Design the fixed cover of a robot vacuum's dust bin. Sizes are from the robot's centre, y rearward, z up from its underside.

The bin's rim lies at z 58, with walls 2.5 mm thick. Its plan is straight in front at y 72.8, 102 mm to each side, and ends in an arc of 163 mm radius. Ahead of y 103 its side walls step in to x ±94 and are 2 mm thick at the rim. At the rear, from y 136, a shaft 56 mm wide over its walls holds the latch and shuts it off from the dirt; its walls also end at z 58. Ribs over the bin leave room up to z 60.4. The walls of the robot's bay, beside the bin, end at z 57.8 and can guide it.

A filter tray, 156 mm wide, hangs in the cover from y 75.3 to 122. Its flange is 1.5 mm thick, reaches 80.3 mm to each side and to y 124.3, and ends flush with the rim. The filter's lid lies over it. The lid has barbs 8 mm wide that catch at x ±84, z 50.8, and two tabs at x ±58 that the owner lifts. A latch hook, 16 mm wide, moves up and down through the cover at y 148 to 154.5.

The bin is emptied after most runs. Dust must not leak.

The cover closes the bin for good, so it is moulded in the bin's own smoked polycarbonate and welded on by ultrasound. A tongue 1.5 mm deep locates it inside the rim. Two flat faces would melt unevenly and could leave leaks, so the cover's underside has a ridge that melts first, 0.5 mm high with a 60 degree tip. It runs in a closed line along the rim, the stepped-in walls and the latch's shaft. The model shows it before it melts. The plate is 2 mm thick and ends at z 60, which leaves 0.4 mm under the ribs.

A large opening weakens a thin plate, so a frame 3 mm deep hangs round the filter's opening on its sides and rear. A step in it, at z 56.5, carries the tray's flange and gives the cement a seat.

The lid needs something firm to snap under. Two short walls, 1.6 mm thick, reach down to z 50.8 at its ends. The openings for the barbs, 2 by 8.4 mm, go right through the plate, and the lid leaves gaps of 0.2 to 0.3 mm in them. Open below, they would let dust out, so each catch has a polycarbonate cap with 1.2 mm walls, cemented from below to frame and plate before the cover is welded. No simple mould reaches under a catch in a closed pocket, so the caps are moulded apart; the model shows them as one with the cover. Inside, each reaches from x 81 to 86, 12.4 mm along y and down to z 47. That is clear of the barb's end at z 48.2, which springs in to about x 82 as the lid snaps in. Under the lid's tabs are two finger wells, 22 mm wide and 7 mm deep, because a flush lid offers no grip.

At each side a wing of the plate reaches out to x 111 and rides 0.2 mm above the bay's wall, so the bin slides in level. The latch's slot leaves the hook 0.4 mm on each side and behind, but only 0.05 mm in front, where the hook leans on it.

The model, in build123d:

```python
"""Bin top."""

from functools import cache
from build123d import *

WALL = 2
CASING = 2.5  # walls of chassis, shell, bumper and bin
DRAFT = 0.6  # degrees
SMALL_COVE = 0.8
CUT = Mode.SUBTRACT
SIDES = (1, -1)  # left, right
BODY_R = 163.3
BAY_Y = (68.8, 71.3)
BAY_SIDE = [(101.8, BAY_Y[1]), (104.8, 106), (127.8, 122)]
BIN_Y = 72.8
BIN_Z = 58
BIN_GAP = 0.4
NICHE_Y = 103
TRAY = (-78, 78, BIN_Y + CASING, 122)
TRAY_OPENING = (TRAY[0] - 2.5, TRAY[1] + 2.5, BIN_Y + CASING, TRAY[3] + 2.5)
TRAY_Y = (TRAY[2] + TRAY[3]) / 2
LID_CATCH_X, LID_CATCH_Z, LID_CATCH_W = 84, 50.8, 8
GRIP_X, GRIP_W, GRIP_Y, GRIP_Z = 58, 22, (130, 139), 53  # finger wells under the filter lid's tabs
HOOK_Y = (148, 154.5)
LID_CAP, LID_CAP_T = (81, 86, 12.4, 47), 1.2  # room in the caps under the lid's barbs: from x, to x, width, floor; their walls
WELD_RIDGE, WELD_R = 0.5, BODY_R - 0.3 - CASING / 2  # height of the ridge that melts, and its radius on the bin's rear rim
WELD_RIM = [(93, BIN_Y + CASING / 2), (93, 102.4), (94.6, 104), (103.7, 104), (103.8, 106.6), (114.6, 114.1)]  # along the middle of the bin's walls, from the front to the rear arc
WELD_SHAFT = [(26.1, 136.9), (27.6, 138.4), (27.6, 159.4)]  # round the latch's shaft


def outline(points, r=0):
    """A polygon with corners of radius r; a third number gives a corner a radius of its own."""
    with BuildSketch() as sketch:
        Polygon(*[p[:2] for p in points], align=None)
        for p in points:
            if radius := (p[2] if len(p) > 2 else r):
                fillet(sketch.vertices().sort_by_distance((p[0], p[1], 0))[0], radius)
    return sketch.face()


def rect(x0, x1, y0, y1, r=0):
    return outline([(x0, y0), (x1, y0), (x1, y1), (x0, y1)], r)


def centred(w, h, r=0, at=(0, 0)):
    return rect(at[0] - w / 2, at[0] + w / 2, at[1] - h / 2, at[1] + h / 2, r)


def flipped(points, s=-1):
    return [(s * p[0], *p[1:]) for p in points]


def trimmed(face, r):
    """What lies of a face within r of the robot's axis."""
    with BuildSketch() as sketch:
        add(face)
        with Locations(Rot(0, 0, -90)):
            Circle(r, mode=Mode.INTERSECT)
    return sketch.face()


def prism(face, z0, z1, draft=DRAFT, on=Plane.XY):
    """A sketch extruded from z0 to z1, narrowing by the draft."""
    solid = Solid.extrude(face, (0, 0, abs(z1 - z0)))
    if draft:
        solid = solid.draft([f for f in solid.faces() if abs(f.normal_at().Z) < 0.5], Plane.XY, draft)
    return on.offset(z0).location * (solid if z1 > z0 else solid.mirror(Plane.XY))


def pad(faces, z0, z1, mode=Mode.ADD, draft=DRAFT, on=Plane.XY):
    add([prism(face, z0, z1, draft, on) for face in (faces if isinstance(faces, list) else [faces])], mode=mode)


def block(x0, x1, y0, y1, z0, z1):
    return Solid.make_box(x1 - x0, y1 - y0, z1 - z0, Plane((x0, y0, z0)))


def creases(shape, inside=True):
    """The edges along which two faces meet in a sharp inside corner, or in a sharp outside one, each with its two faces."""
    sides = {}
    for face in shape.faces():
        for edge in face.edges():
            sides.setdefault(edge, []).append((edge, face))
    for (edge, first), (_, second) in (pair for pair in sides.values() if len(pair) == 2):
        turn = first.normal_at(edge @ 0.5).cross(second.normal_at(edge @ 0.5)).dot(edge % 0.5)
        if turn * (-1 if inside else 1) > 0.5:
            yield edge, (first, second)


def corners(shape, inside=True):
    return ShapeList(edge for edge, _ in creases(shape, inside))


def rounded(core, r, mouth):
    """A core with its outside edges rounded, all but those round its mouth, which lies at that height."""
    return core.solid().fillet(r, corners(core, False).filter_by(lambda e: abs(e.center().Z - mouth) > 0.05))


def bin_plan(inset):
    return trimmed(bin_sides(inset), BODY_R - 0.3 - inset)


def bin_sides(inset):
    (x0, _), (x1, y1), (x2, y2) = BAY_SIDE
    gap = BIN_GAP - 0.6 + inset
    side = [(x0 - gap, BIN_Y + inset, 4.5 - inset), (x1 - gap, y1 + gap / 2), (x2 - gap, y2 + gap / 2), (x2 - gap, 180)]
    return outline(side + flipped(side)[::-1])


def top_pockets():
    """The finger wells under the filter lid's tabs."""
    top = BIN_Z + WALL + 0.1
    return [rounded(prism(rect(s * GRIP_X - GRIP_W / 2, s * GRIP_X + GRIP_W / 2, TRAY_OPENING[3] + 1.5, GRIP_Y[1], 1), top, GRIP_Z), SMALL_COVE, top) for s in SIDES]


def catch_caps():
    """They close the barbs' openings toward the dirt. Moulded apart and cemented to frame and plate, but drawn as one with the cover."""
    (x0, x1, width, floor), t = LID_CAP, LID_CAP_T
    y0, y1 = TRAY_Y - width / 2, TRAY_Y + width / 2
    room = rounded(prism(rect(x0, x1, y0, y1), BIN_Z + 0.1, floor), t / 2, BIN_Z + 0.1)
    under_frame = block(x0 - 2, x0 + 0.5, y0 - 5, y1 + 5, BIN_Z - 3, BIN_Z + 1)  # the inner wall ends at the frame
    cap = prism(rect(x0 - t, x1 + t, y0 - t, y1 + t, 1), BIN_Z, floor - t) - [room, under_frame]
    return [cap, cap.mirror(Plane.YZ)]


def weld_ridge():
    """The ridge that melts, with a tip of 60 degrees, in a closed line on the bin's walls."""
    tip = [(-0.35, 0.1), (0.35, 0.1), (0, -WELD_RIDGE)]  # its root is sunk into the plate
    arc = Solid.revolve(Plane.XZ * outline([(WELD_R + x, BIN_Z + z) for x, z in tip]), 38.25, Axis.Z)
    ridges = [Rot(0, 0, start) * arc for start in (44.75, 97)]
    for half in (WELD_RIM, WELD_SHAFT):
        points = flipped(half)[::-1] + half
        for a, b in zip(points, points[1:]):
            step = Vector(*b) - Vector(*a)
            way = step.normalized()
            on = Plane((a[0], a[1], BIN_Z), (-way.Y, way.X, 0), (way.X, way.Y, 0))
            ridges.append(prism(outline(tip), -0.3, step.length + 0.3, 0, on))  # they cross at the corners
    return ridges


@cache
def make_bin_top():
    top = BIN_Z + WALL
    x0, x1, y0, y1 = TRAY_OPENING
    with BuildPart() as cover:
        pad(bin_plan(0), BIN_Z, top, draft=0)
        pad([rect(*sorted((s * 98, s * 111)), BIN_Y + 3, 113, 1) for s in SIDES], BIN_Z, top, draft=0)  # ride on the bay's walls
        add(prism(bin_plan(CASING + 0.15), BIN_Z - 1.5, BIN_Z, 0) - [prism(bin_plan(CASING + 1.5), BIN_Z - 2, top, 0), block(-35, 35, 130, 170, 0, 70), block(-130, 130, 60, NICHE_Y + 4, 0, 70), *[block(*sorted((s * 109, s * 130)), 60, 130, 0, 70) for s in SIDES]])  # tongue for the weld
        pad(rect(x0 - 1.5, x1 + 1.5, y0 + 0.2, y1 + 1.5, 1), BIN_Z - 3, BIN_Z, draft=0)
        pad([rect(s * GRIP_X - GRIP_W / 2 - 1.5, s * GRIP_X + GRIP_W / 2 + 1.5, y1, GRIP_Y[1] + 1.5, 2) for s in SIDES], BIN_Z, GRIP_Z - 1.5)
        fillet(corners(cover.part).filter_by(lambda e: abs(e.center().Z - BIN_Z) < 0.01 and abs(abs(e.center().X) - GRIP_X) < GRIP_W / 2 + 2 and y1 + 2 < e.center().Y < GRIP_Y[1] + 1.6), 0.6)
        pad([centred(1.6, LID_CATCH_W + 4, 0, (s * (LID_CATCH_X + 0.8), TRAY_Y)) for s in SIDES], BIN_Z, LID_CATCH_Z)  # the filter lid snaps under them
        add(top_pockets(), mode=CUT)
        pad([centred(LID_CATCH_X - x1 + 1, LID_CATCH_W + 0.4, 0, (s * (LID_CATCH_X + x1 - 1) / 2, TRAY_Y)) for s in SIDES], top + 1, BIN_Z, CUT, 0)
        pad([centred(2, LID_CATCH_W + 0.4, 0, (s * (LID_CATCH_X - 1), TRAY_Y)) for s in SIDES], top + 1, BIN_Z - 1, CUT, 0)
        pad([rect(s * GRIP_X - GRIP_W / 2, s * GRIP_X + GRIP_W / 2, y1 - 1, GRIP_Y[0]) for s in SIDES], top + 1, BIN_Z, CUT, 0)
        pad(rect(*TRAY_OPENING, 1), top, BIN_Z - 1.5, CUT)
        pad(rect(TRAY[0] - 0.2, TRAY[1] + 0.2, y0, TRAY[3] + 0.2), BIN_Z - 4, top, CUT, 0)
        pad(rect(-8.4, 8.4, HOOK_Y[0] - 0.05, HOOK_Y[1] + 0.4), BIN_Z - 1, top + 1, CUT, 0)
        add(catch_caps())
        add(weld_ridge())
    return cover.part


result = make_bin_top()
```
